This body holds the valve that stops an excavator's travel motor from overrunning. Origin: middle of its spool; x along the spool, y up, z away from the motor.

- Spool: 32 diameter, ±8 travel; its lands end at x ±71, in 42 mm spring chambers. Supply holes at ±45, motor holes at ±18. Its return edge, at ±30, must open after 3 mm.
- Motor head at z -38: ports 18 at (±26, 42), brake way 5 at (0, 0), M12 threads at x 0 and ±64, y ±29.
- Hoses: 1 inch SAE code 61 flanges facing down, at x ±43.
- Two relief cartridges at y 59, one from each end: M30 x 1.5, nose 25, inlet 55 deep, outlet 20 to 42 deep. Each links its motor line to the other.
- End caps: 63 wide, M10 at y ±23, z ±24.
- On the front: G3/8 gauge plugs at (±36, 28), one to each supply gallery; an M10 x 1 vent plug at (-72, 54); a tag on M3 screws at (±14.5, 0).
- 343 bar; 3,000 a year.

Relief outlets that cross to the opposite motor line cannot be drilled simply, so the body is sand cast in ductile iron with cored galleries. The two crossings pass each other, one 22 in front of the spool's plane and one 22 behind.

Ring galleries of 48 diameter feed the spool from all round. The thinnest front wall over them is 10. Taken as a ring, it sees about 100 MPa at 343 bar.

A core cannot place a metering edge well enough for a 3 mm opening. That edge is therefore cut, at x ±33, and the spool's bore is honed.

Each spring chamber connects to its supply gallery through a 1 mm hole, which damps the spool. The ends are milled at x ±92 for caps and cartridges. Cones of 30° lead the cartridges' O-rings in. Six 13 mm holes, sunk 17 deep for the heads, take the screws into the motor head.

The model, in build123d:

```python
"""Valve body. The milled faces for caps, hoses and head have their edges broken."""

from collections import namedtuple
from math import radians, tan
from build123d import *

UP, DOWN = (0, 0, 1), (0, 0, -1)
FROM_BASE = (Align.CENTER, Align.CENTER, Align.MIN)
GROOVE_W = 4
GROOVE_D = 2.35
FINE_GROOVE_D = 1.55
LEAD_IN, LEAD_ANGLE = 0.7, 30  # the cone that leads an O-ring into its bore
BREAK = 0.5  # chamfer on the cut edges that a hand or a seal meets
Thread = namedtuple("Thread", "d pitch")
M3 = Thread(3, 0.5)
M10 = Thread(10, 1.5)
M10F = Thread(10, 1)
M30F = Thread(30, 1.5)
G38 = Thread(16.66, 1.337)
OILWAY = 5
DRAFT = 1
VALVE_BACK, SHOULDER, VALVE_FACE, POCKET_FLOOR = -38, 32, 45, 34
SIDE, WAIST, VALVE_TOP, VALVE_FOOT, STEP_X, CREASE_Y, SCREW_SINK = 92, 76.5, 84, -41.5, -55, 66, 17
VALVE_SCREWS = [(x, y) for x in (-64, 0, 64) for y in (-29, 29)]
PORT_X, PORT_Y, PORT_PAD_X, FLANGE_BOLTS = 43, -66, 81, (52.4, 26.2)  # SAE J518 code 61, 1 inch, 345 bar
GAUGE_X = 36
GAUGE_Y = 28
VENT = (-72, 54)
TAG_SCREW_X = 14.5
CAP_W = 62
CAP_SCREWS = [(u, v) for u in (-23, 23) for v in (-24, 24)]
RELIEF_Y = 59
SPOOL_R = 16
SPOOL_LAND = 71
CHAMBER_R = 21
CONTROL_EDGE = 33
EDGE_R = 19
EDGE_W = 4
DAMPER_R = 19.8
DAMPER_D = 1
MOTOR_GALLERY, SUPPLY_GALLERY, RELIEF_GALLERY, GALLERY_R, MOTOR_PORT = (12, 24), (35, 53), (50, 72), 24, (26, 42)
RELIEF_NOSE_R = 12.5
RELIEF_NOSE = -54
Holes = namedtuple("Holes", "places along d depth thread thread_depth seat fit pointed sink", defaults=(None, 0, None, False, False, 0))  # seat: (d, depth)


def tapped(places, along, thread, depth, seat=None):
    return Holes(places, along, round((thread.d - thread.pitch) * 20) / 20, depth + 2.5 * thread.pitch, thread, depth, seat)


def mouth(h):
    return h.seat[0] if h.seat else h.thread.d if h.thread else h.d


def broken(h):
    """The same holes, with the edge of their mouths broken."""
    return h._replace(sink=mouth(h) + 2 * BREAK)


def drill(table):
    steps = [(h, step) for h in table for step in ((h.d, h.depth), h.thread and (h.thread.d, h.thread_depth), h.seat) if step]
    points = [Solid.make_cone(h.d / 2, 0, 0.3 * h.d, Plane(place, z_dir=h.along).offset(h.depth)) for h in table if h.pointed for place in h.places]
    sinks = [Solid.make_cone(h.sink / 2, mouth(h) / 2, (h.sink - mouth(h)) / 2, Plane(place, z_dir=h.along)) for h in table if h.sink for place in h.places]
    add([Solid.make_cylinder(d / 2, depth, Plane(place, z_dir=h.along)) for h, (d, depth) in steps for place in h.places] + points + sinks, mode=Mode.SUBTRACT)


def rim(part, way):
    """The outline of the face that lies furthest that way."""
    return part.faces().sort_by(Axis((0, 0, 0), way))[-1].outer_wire()


PORT_SEAT = (11, FINE_GROOVE_D)  # for an O-ring round an oilway
MOTOR_PORTS = [(side * MOTOR_PORT[0], MOTOR_PORT[1]) for side in (-1, 1)]
SPOT = 1.6


def valve_core():
    """The cored galleries: spool, main ports, reliefs and the two passages that cross between them."""
    mx, my = MOTOR_PORT
    with BuildPart() as core:
        for side in (-1, 1):
            rounds = [(0, SPOOL_R - 3, 0, SIDE), (0, GALLERY_R, *MOTOR_GALLERY), (0, GALLERY_R, *SUPPLY_GALLERY), (RELIEF_Y, RELIEF_NOSE_R - 2.5, 20, SIDE), (RELIEF_Y, 17, *RELIEF_GALLERY)]
            for y, r, start, end in rounds:
                with Locations(Plane((side * start, y, 0), z_dir=(side, 0, 0))):
                    Cylinder(r, end - start, align=FROM_BASE)
            with Locations(Plane((side * PORT_X, PORT_Y, 0), z_dir=(0, 1, 0))):
                Cylinder(9, 3 - PORT_Y - GALLERY_R, align=FROM_BASE)
            riser = [(side * 18, 21, 0), (side * mx, my, 0), (side * (mx + 2), RELIEF_Y - 3, 0)]
            crossing = [(side * x, y, side * z) for x, y, z in ((58, RELIEF_Y + 3, 8), (55, 64, 22), (10, 64, 22), (-mx, my, 22), (-mx, my, 0))]
            for points, r in ((riser, 7), (crossing, 5.5)):
                for start, end in zip(points, points[1:]):
                    with Locations(Plane(start, z_dir=Vector(end) - Vector(start))):
                        Cylinder(r, (Vector(end) - Vector(start)).length, align=FROM_BASE)
                with Locations(*points[1:-1]):
                    Sphere(r + 0.5 if r < 7 else 9.5)
    return core.part


def round_off(*arc):
    """Takes the body's top edge off along an arc through three places (y, z)."""
    (front, high), _, (top, low) = arc
    with BuildSketch(Plane.YZ) as corner:
        with BuildLine():
            ThreePointArc(*arc)
            Polyline((top, low), (top + 5, low), (top + 5, high + 5), (front, high + 5), (front, high))
        make_face()
    extrude(corner.sketch, 2 * SIDE, both=True, mode=Mode.SUBTRACT)


def valve_casting(stock=0):
    """The outside of the body, with stock on the faces that are milled."""
    side, back = SIDE + stock, -VALVE_BACK + stock
    with BuildPart() as casting:
        with BuildSketch() as plan:
            Polygon((-WAIST, VALVE_FOOT), (WAIST, VALVE_FOOT), (WAIST, -CAP_W / 2 - 1), (side + 2, -CAP_W / 2 - 1), (side + 2, VALVE_TOP), (-side - 2, VALVE_TOP), (-side - 2, -CAP_W / 2 - 1), (-WAIST, -CAP_W / 2 - 1), align=None)
            fillet(plan.vertices(), 3)
        extrude(plan.sketch, SHOULDER, taper=DRAFT)
        extrude(plan.sketch, -back, taper=DRAFT)
        round_off((CREASE_Y + 2, SHOULDER), (VALVE_TOP - 5, SHOULDER - 5), (VALVE_TOP, SHOULDER / 2 - 2))
        with BuildSketch(Plane.XY.offset(SHOULDER / 2)) as plateau:
            Polygon((0.5 - WAIST, VALVE_FOOT + 0.5), (WAIST - 0.5, VALVE_FOOT + 0.5), (WAIST - 0.5, CAP_W / 2), (SIDE - 1, CAP_W / 2), (SIDE - 1, VALVE_TOP - 0.5), (STEP_X - 2, VALVE_TOP - 0.5), (STEP_X - 2, 42),
                    (0.5 - WAIST, 42), align=None)
            fillet(plateau.vertices(), 6)
        extrude(amount=VALVE_FACE - SHOULDER / 2, taper=2)
        round_off((CREASE_Y, VALVE_FACE), (VALVE_TOP - 6, VALVE_FACE - 9), (VALVE_TOP, SHOULDER / 2 + 2))
        with BuildPart(mode=Mode.PRIVATE) as pocket:
            with BuildSketch(Plane.XY.offset(POCKET_FLOOR)) as floor:
                Polygon((-49, -55), (-14.5, -55), (-14.5, -19), (-30, -19), (-30, 11), (-49, 11), align=None)
                fillet(floor.vertices(), 6)
            extrude(amount=VALVE_FACE + 1 - POCKET_FLOOR, taper=-15)
            fillet(pocket.edges().group_by(Axis.Z)[0], 4)
            mirror(about=Plane.YZ)
        add(pocket.part, mode=Mode.SUBTRACT)
        with BuildSketch(Plane.XZ.offset(CAP_W / 2 - 1)) as pad:
            Polygon((-PORT_PAD_X, 0), (1 - PORT_PAD_X, -22), (PORT_PAD_X - 1, -22), (PORT_PAD_X, 0), (PORT_PAD_X - 1, 22), (1 - PORT_PAD_X, 22), align=None)
            with Locations((-PORT_X, 0), (PORT_X, 0)):
                Circle(30)
            fillet([v for v in pad.vertices() if abs(v.Y) > 20], 6)
        extrude(amount=1 - CAP_W / 2 - PORT_Y + stock)
    return casting.part


def both_sides(places, *hole, **more):
    return [Holes([(side * SIDE, y, z) for y, z in places], (-side, 0, 0), *hole, **more) for side in (-1, 1)]


VALVE_HOLES = [
    broken(Holes([(x, y, VALVE_FACE) for x, y in VALVE_SCREWS], DOWN, 13, VALVE_FACE - VALVE_BACK + 0.5, seat=(19.5, SCREW_SINK))),
    *both_sides([(0, 0)], 2 * CHAMBER_R, SIDE - SPOOL_LAND, fit=True),
    *both_sides([(0, 0)], 2 * SPOOL_R, SIDE, fit=True),
    *[Holes([(side * x, 0, DAMPER_R)], (-side, 0, 0), d, depth) for side in (-1, 1) for x, d, depth in ((SPOOL_LAND, 2, 14), (SPOOL_LAND - 14, DAMPER_D, 6))],  # damping orifices
    *both_sides([(RELIEF_Y, 0)], 2 * RELIEF_NOSE_R, 1 - RELIEF_NOSE, fit=True),
    *both_sides([(RELIEF_Y, 0)], M30F.d - M30F.pitch, 26, M30F, 23.5, (M30F.d + 2, GROOVE_W)),
    *both_sides(CAP_SCREWS, M10.d - M10.pitch, 18, M10, 15.5),
    broken(Holes([(side * PORT_X, PORT_Y, 0) for side in (-1, 1)], (0, 1, 0), 25, 20)),
    broken(tapped([(side * PORT_X + u * FLANGE_BOLTS[0] / 2, PORT_Y, v * FLANGE_BOLTS[1] / 2) for side in (-1, 1) for u in (-1, 1) for v in (-1, 1)], (0, 1, 0), M10, 18)),
    Holes([(x, y, VALVE_BACK) for x, y in MOTOR_PORTS], UP, 18, -VALVE_BACK - 2, seat=(26, GROOVE_D)),
    Holes([(0, 0, VALVE_BACK)], UP, OILWAY, -VALVE_BACK - SPOOL_R + 3, seat=PORT_SEAT),  # to the brake
    broken(tapped([(side * GAUGE_X, GAUGE_Y, VALVE_FACE) for side in (-1, 1)], DOWN, G38, 16, (24, 3))),
    Holes([(side * (GAUGE_X + 2), GAUGE_Y - 3.5, VALVE_FACE - 17) for side in (-1, 1)], DOWN, 6, VALVE_FACE - 17),  # gauge ports
    broken(tapped([(*VENT, SHOULDER)], DOWN, M10F, 10, (16, SPOT))),
    Holes([(*VENT, SHOULDER)], DOWN, OILWAY, SHOULDER - 10),
    tapped([(side * TAG_SCREW_X, 0, VALVE_FACE) for side in (-1, 1)], DOWN, M3, 6.5),
]
VALVE_LEAD_INS = [(SIDE, M30F.d / 2 + 1, LEAD_IN), (RELIEF_GALLERY[0] + 1, RELIEF_NOSE_R, 2 * LEAD_IN)]  # for each relief's two O-rings: x of the mouth, bore and rise

casting = valve_casting()
with BuildPart() as back_edge:
    with Locations((0, 0, VALVE_BACK)):
        Box(4 * SIDE, 4 * SIDE, BREAK, align=FROM_BASE)
    extrude(Face(rim(casting, DOWN).offset_2d(-BREAK)), BREAK, dir=UP, taper=-45, mode=Mode.SUBTRACT)
with BuildPart() as body:
    add(casting)
    Box(2 * SIDE, 4 * SIDE, 4 * SIDE, mode=Mode.INTERSECT)
    chamfer([edge for way in ((-1, 0, 0), (1, 0, 0), (0, -1, 0)) for edge in rim(body.part, way).edges() if edge.length > 7], BREAK)
    add(back_edge.part, mode=Mode.SUBTRACT)
    add(valve_core(), mode=Mode.SUBTRACT)
    drill(VALVE_HOLES)
    for side in (-1, 1):
        with Locations(Plane((side * CONTROL_EDGE, 0, 0), z_dir=(side, 0, 0))):  # the edge that meters is cut, not cored
            Cylinder(EDGE_R, EDGE_W, align=FROM_BASE, mode=Mode.SUBTRACT)
        for x, r, rise in VALVE_LEAD_INS:
            with Locations(Plane((side * x, RELIEF_Y, 0), z_dir=(-side, 0, 0))):
                Cone(r + rise, r, rise / tan(radians(LEAD_ANGLE)), align=FROM_BASE, mode=Mode.SUBTRACT)

result = body.part
```
